- One of four finger latches that hold a drone's spray tank down on its frame.
- It turns on a 7 mm shoulder screw on top of a post. The shoulder is 4.15 mm long, under an 11 mm head. Datum: that pivot at the post's top face.
- The tank's ledge lies 0.5 mm below the datum. Its edge, rounded to 5.5 mm, is 15 mm from the pivot, and the tank wall behind it 28.5 mm.
- A sprung 3 mm ball stands in the post, 8 mm from the pivot along the frame beam. It should hold the latch both shut and open, a quarter turn apart.
- Open, the latch must leave the tank free to lift straight out.
- Load: 165 N upward, when a full tank jolts against two latches.
- Wet, with chemicals; worked with gloves.
- Quantity: 4,800 a year.

Everything this latch does happens in one plane, so a flat plate is enough: 4 mm 5052-H32, laser-cut, tumbled and electrocoated. This dip paint adds only about 0.02 mm a face, so sheet up to 4.1 mm thick still turns freely on the 4.15 mm shoulder. Powder coat, at 0.06 to 0.1 mm a face, could jam the latch under the screw's head.

The arm is 16 mm wide and reaches 25.5 mm. It passes the ledge's edge by about 10 mm, some 5 mm of that over the flat, and stops 3 mm short of the tank wall. Round the pivot the plate has a 12 mm radius, so when the arm is turned along the beam nothing comes within 3 mm of the ledge. A 19 mm tail on the other side gives a finger something to push.

Two 2.5 mm holes, 8 mm from the pivot and a quarter turn apart, catch the ball. One lies in the most loaded section, across the pivot, where 14.2 mm of width is left. With the load at the tip, stress is 165 × 25.5 / 37.9 = 111 MPa, against a yield of about 190.

The part in build123d (millimetres):

```python
"""Tank latch. A finger swings it over the tank's ledge, and a ball detent keeps it shut or open. Origin: its pivot."""

import math
from collections import namedtuple
from build123d import *

CUT = Mode.SUBTRACT
PZ = (0, 0, 1)
PITCH = {3: 0.5, 4: 0.7, 5: 0.8, 6: 1, 8: 1.25, 10: 1.5, 12: 1, 24: 1.5}  # ISO 261; M12 and M24 are fine
Bore = namedtuple("Bore", "at out d depth kind blind", defaults=("drill", False))
TANK_LATCH_W = 16
TANK_LATCH_T = 4
TANK_LATCH_R = 12
TANK_LATCH_REACH = 25.5
TANK_LATCH_TAIL = 19
POST_PIVOT_D = 7
DETENT_R = 8
DETENT_HOLE = 2.5


def at(point, z=PZ, x=None):
    return Location(Plane(origin=point, x_dir=x, z_dir=z))


def turned(profile):
    """A body of revolution about z, from its (radius, z) corners."""
    with BuildPart() as body:
        with BuildSketch(Plane.XZ):
            Polygon(*profile, align=None)
        revolve(axis=Axis.Z)
    return body.part


def cutters(holes):
    """What the drills, reamers and taps take out."""
    tools = []
    for hole in holes:
        r, end = hole.d / 2, -hole.depth
        profile = [(0, 0), (r, 0), (r, end)]
        if hole.blind and hole.kind == "tap":
            r, end = r - PITCH[hole.d] / 2, end - 3 * PITCH[hole.d]
            profile += [(r, -hole.depth), (r, end)]
        point = 0.6 * r if hole.blind and hole.kind != "flat" else 0
        tools.append(at(hole.at, hole.out) * turned(profile + [(0, end - point)]))
    return tools


DETENT_HOLES = [Bore((DETENT_R * x, DETENT_R * y, TANK_LATCH_T), PZ, DETENT_HOLE, TANK_LATCH_T) for x, y in ((1, 0), (0, 1))]  # shut and open


def tank_latch_outline():
    with BuildSketch() as plate:
        Circle(TANK_LATCH_R)
        with Locations((0, (TANK_LATCH_TAIL - TANK_LATCH_REACH) / 2)):
            SlotOverall(TANK_LATCH_REACH + TANK_LATCH_TAIL, TANK_LATCH_W, rotation=90)
        fillet(plate.vertices().filter_by(lambda v: math.isclose(math.hypot(v.X, v.Y), TANK_LATCH_R) and abs(v.Y) > 1), 2)
        Circle(POST_PIVOT_D / 2 + 0.15, mode=CUT)
    return plate.sketch


with BuildPart() as latch:
    extrude(tank_latch_outline(), TANK_LATCH_T)
    add(cutters(DETENT_HOLES), mode=CUT)

result = latch.part
```
